This is one half of a prosthetic thumb's tip, which is split on its middle plane; it is the half that takes the screw heads. With x outward from the end joint's axis and y toward the gripping side, the tip turns on a 3.96 mm axle at (0, 0) in a fork 10.6 mm wide. A brass link, 1.5 mm thick, bends it by a 2 mm pin, 10 mm long, at (4.2, 9.2); the pin's end in this half has a raised knurl, 2.07 mm across and 1.3 mm long. Two 1.4 × 6.5 mm tapping screws with 2.7 mm heads enter at (10, −2.4) and (26, −1.6) and need 3.3 mm of thread in the other half. A silicone pad wraps the gripping side and the end of the tip; its dovetail root, 10 mm wide across both halves, lies near (20, 2.5). With its pad the tip reaches from x = −5 to x = 33, 38 mm in all. A grip puts 34 N on the pad at x = 25, so the link pulls with at least 84 N. 800 are needed a year, for use under a glove.

Splitting the tip lets one simple tool form the spaces for link and pad root, and closing the halves traps the pad without glue. PA6-GF30 is stiff enough to hold the pins.

Beside the joint the half is trimmed to 5.1 mm from the seam, for the fork. A slot 1 mm deep in each half clears the link, which leaves 4.1 mm of nylon round its pin: 84 N over two such bearings, 2 mm wide, is 5 MPa. The link's hole is 1.98 mm, to grip the pin, whose knurl is 0.09 mm bigger, and the axle's is 4 mm, to turn. Both are reamed after moulding.

The screw heads sit in wells 3.2 mm from the seam, which gives the 3.3 mm of thread beyond it. The well mouths widen outward for draft. A pocket round the first screw's boss thins the heavy section. The back of the tip has a flat nail facet.

The part in FreeCAD (millimetres):

```python
"""Thumb tip cap."""

import math
import FreeCAD as App
import Part
from FreeCAD import Vector

DRAFT = 1
PRESS = 0.02  # interference of press fits
SMALL_PIN = 2
AXLE_D = 4
TONGUE = 5.1
PAD_KEY = 3
TINY_SEAT = 3.2
TINY_CLEAR, TINY_HEAD, TINY_BOSS = 1.5, 2.9, 4.6
THUMB_KNUCKLE = (75.5, -2)
THUMB_TIP_ANGLE = 48
THUMB_TIP_ROWS = [(1, -5.5, 9, 7.5, 3), (9, -6.5, 9.5, 8.2, 2.7), (19, -6.5, 9, 8.2, 2.4), (33, -5.5, 6, 7, 2.3)]
THUMB_TIP_SCREWS = [(10, -2.4), (26, -1.6)]
TIP_LINK_END = (71.5, 7.3)
TIP_LINK_T = 1.5


def polar(r, angle):
    return r * math.cos(math.radians(angle)), r * math.sin(math.radians(angle))


def bearing_of(a, b):
    return math.degrees(math.atan2(b[1] - a[1], b[0] - a[0]))


def turned(point, angle):
    return polar(math.hypot(*point), bearing_of((0, 0), point) + angle)


def outline(corners, z, inset=0.0):
    """A wire at height z like a belt drawn anticlockwise round sharp corners (x, y) and rounds (x, y, radius; negative for a hollow)."""
    rounds = [(Vector(c[0], c[1], z), c[2] if len(c) > 2 else 0) for c in corners]
    normals = [bearing_of(a, b) - math.degrees(math.acos((r - s) / (b - a).Length))
               for (a, r), (b, s) in zip(rounds, rounds[1:] + rounds[:1])]
    spots = []
    for (centre, r), before, after in zip(rounds, normals[-1:] + normals, normals):
        if r:
            sweep = (after - before) % math.copysign(360, r)
            spots.append([centre + Vector(*polar(r - inset, before + sweep * k / 2), 0) for k in range(3)])
        else:
            m, n = Vector(*polar(1, before), 0), Vector(*polar(1, after), 0)
            spots.append([centre - (m + n) * (inset / (1 + m.dot(n)))])
    edges = []
    for here, following in zip(spots, spots[1:] + spots[:1]):
        if len(here) == 3:
            edges.append(Part.Arc(*here).toShape())
        edges.append(Part.LineSegment(here[-1], following[0]).toShape())
    return Part.Wire(edges)


def drafted(corners, start, end, draft=DRAFT):
    """A prism of that outline at start, which narrows by draft toward end (or widens, if draft is negative)."""
    lean = abs(end - start) * math.tan(math.radians(draft))
    return Part.makeLoft([outline(corners, start), outline(corners, end, lean)], True, True)


def peg(centre, d, start, end, draft=0.0):
    """A round pin of diameter d at start, which narrows by draft toward end."""
    length = end - start
    base = Vector(centre[0], centre[1], start)
    if draft:
        return Part.makeCone(d / 2, d / 2 - length * math.tan(math.radians(draft)), length, base)
    return Part.makeCylinder(d / 2, length, base)


def spline(points, first, last):
    """A cubic spline through points at the parameters 0, 1, 2..., with first and last as its exact derivatives at the ends."""
    end = len(points) - 1
    factors, slopes = [0.0], [first]
    for k in range(1, end):
        w = 1 / (4 - factors[-1])
        slopes.append(((points[k + 1] - points[k - 1]) * 3 - slopes[-1]) * w)
        factors.append(w)
    slopes.append(last)
    for k in range(end - 1, 0, -1):
        slopes[k] = slopes[k] - slopes[k + 1] * factors[k]
    poles = [points[0], points[0] + first * (1 / 3)]
    for k in range(1, end):
        poles.append((points[k] + slopes[k] * (1 / 3)) * 2 - (points[k + 1] - slopes[k + 1] * (1 / 3)))
    poles += [points[-1] - last * (1 / 3), points[-1]]
    curve = Part.BSplineCurve()
    curve.buildFromPolesMultsKnots(poles, [4] + [1] * (end - 1) + [4], [float(k) for k in range(end + 1)], False, 3)
    return curve


def section(x, y0, y1, high, power, slope):
    """The outline across X at x: y0 to y1 wide at the seam and high above it. power: 2 an ellipse, 3 full, 6 nearly square. The sides lean in from the seam by slope, the draft."""
    y, half = (y0 + y1) / 2, (y1 - y0) / 2
    lean = min(slope * high, 0.6 * half)
    fine = []
    for k in range(401):
        t = k * math.pi / 400
        r = abs(math.sin(t)) ** (2 / power) if 0 < k < 400 else 0
        across = math.copysign(abs(math.cos(t)) ** (2 / power), math.cos(t))
        fine.append(Vector(x, y + (half - lean * r) * across, high * r))
    run = [0]
    for a, b in zip(fine, fine[1:]):
        run.append(run[-1] + (b - a).Length)
    points = [fine[0]]
    for k in range(1, 12):
        s = run[-1] * k / 12
        i = max(j for j in range(400) if run[j] <= s)
        points.append(fine[i] + (fine[i + 1] - fine[i]) * ((s - run[i]) / (run[i + 1] - run[i])))
    points.append(fine[-1])
    speed = run[-1] / 12 / math.hypot(lean, high)
    curve = spline(points, Vector(0, -lean, high) * speed, Vector(0, -lean, -high) * speed)
    return Part.Wire([curve.toShape(), Part.LineSegment(fine[-1], fine[0]).toShape()])


def rounded(row, depth):
    """Rows that close the end row over depth with a dome, from the last full one to the tip."""
    x, y0, y1, high, n = row
    y, out = (y0 + y1) / 2, []
    for f in (1, 0.99, 0.97, 0.93, 0.87, 0.8, 0.7, 0.6, 0.5, 0.4, 0.3, 0.2, 0.12):
        out.append((x - depth * (1 - math.sqrt(1 - f * f)), y + (y0 - y) * f, y + (y1 - y) * f, high * f, n))
    return out


def even(rows):
    """Rows at even steps, on curves that pass through the given ones and never overshoot them: a loft through uneven sections bulges."""
    steps = [math.hypot(b[0] - a[0], max(abs(v - u) for u, v in zip(a[1:4], b[1:4]))) for a, b in zip(rows, rows[1:])]
    rates = [[(v - u) / h for u, v in zip(a, b)] for a, b, h in zip(rows, rows[1:], steps)]
    slopes = [rates[0]]
    for a, b in zip(rates, rates[1:]):
        slopes.append([2 * p * q / (p + q) if p * q > 0 else 0 for p, q in zip(a, b)])
    slopes.append(rates[-1])
    out, count = [], 26
    for i in range(count):
        s, k = i * sum(steps) / (count - 1), 0
        while k < len(steps) - 1 and s > steps[k]:
            s, k = s - steps[k], k + 1
        t, h = s / steps[k], steps[k]
        out.append([(1 + 2 * t) * (1 - t) ** 2 * a + t * (1 - t) ** 2 * h * p + t * t * (3 - 2 * t) * b + t * t * (t - 1) * h * q
                    for a, b, p, q in zip(rows[k], rows[k + 1], slopes[k], slopes[k + 1])])
    return out


def body(rows, depth, draft=1.5):
    """The upper half of a smooth solid along X through rows (x, y0, y1, half height, n), with a dome of that depth inside the last x."""
    rows = even(rows[:-1] + rounded(rows[-1], depth))
    wires = []
    for k, row in enumerate(rows):
        a, b = rows[max(k - 1, 0)], rows[min(k + 1, len(rows) - 1)]
        steep = min(math.hypot(1, max(abs(b[1] - a[1]), abs(b[2] - a[2])) / (b[0] - a[0])), 4)
        wires.append(section(*row, math.tan(math.radians(draft)) * steep))
    return Part.makeLoft(wires, True, False, False, 8)


TIP_PIN = turned((TIP_LINK_END[0] - THUMB_KNUCKLE[0], TIP_LINK_END[1] - THUMB_KNUCKLE[1]), -THUMB_TIP_ANGLE)
THUMB_PAD_SEAT = [(15, 6, 2), (25.6, -0.6, -2.8), (28.8, -8), (38, -8), (38, 14), (12, 14)]  # the pad runs round the tip, where the fingers meet it
THUMB_PAD_ROOT = [(17, 0.6, 0.8), (22.5, 0, 0.8), (21.3, 5), (19, 5.3)]
THUMB_NAIL = [(14.5, -10), (38, -10), (38, -1.8), (16, -6.8, 1)]

cheek = drafted([(-9, -10), (4.6, -10), (5.8, 15), (-9, 15)], TONGUE, 11, -DRAFT)
ear = drafted([(0, 0, 5), (7, -1, 3), (8, 5, 2.5), (*TIP_PIN, 2.7)], 0, TONGUE + 0.5)
outer = body(THUMB_TIP_ROWS, 7).fuse(ear).removeSplitter().cut(cheek)

link_room = drafted([(-8, 5.6), (7.3, 5.6), (7.3, 16), (-8, 16)], -1, TIP_LINK_T / 2 + 0.25)
pocket = drafted([(-1, -0.8, 2), (13, -2.4, 2), (13, 0.4, 2), (10, 3.4, 1.5), (0.5, 2, 2)], -1, 2.6, 3)
deep = drafted([(8.5, -2, 1.5), (13, -2.2, 1.6), (13, 0.4, 1.6), (9.5, 3.2, 1.3)], 0, 5.6, 3)
pocket = pocket.fuse(deep).removeSplitter().cut(peg(THUMB_TIP_SCREWS[0], TINY_BOSS, -2, 8, -DRAFT))
pad_root = drafted(THUMB_PAD_ROOT, -1, PAD_KEY + 2)
holes = [peg(s, TINY_CLEAR, -1, TINY_SEAT + 0.5) for s in THUMB_TIP_SCREWS]
wells = [peg(s, TINY_HEAD, TINY_SEAT, 14, -DRAFT) for s in THUMB_TIP_SCREWS]
pad_seat = drafted(THUMB_PAD_SEAT, 0, 11, -DRAFT)
nail = drafted(THUMB_NAIL, 0, 11, -DRAFT)

half = outer
for tool in [link_room, pocket, pad_root, *holes, pad_seat, nail, *wells]:
    half = half.cut(tool)
half = half.cut(peg((0, 0), AXLE_D, -1, 12))
half = half.cut(peg(TIP_PIN, SMALL_PIN - PRESS, -1, 12))

result = half.removeSplitter().mirror(Vector(0, 0, 0), Vector(0, 0, 1))
Part.show(result)
```
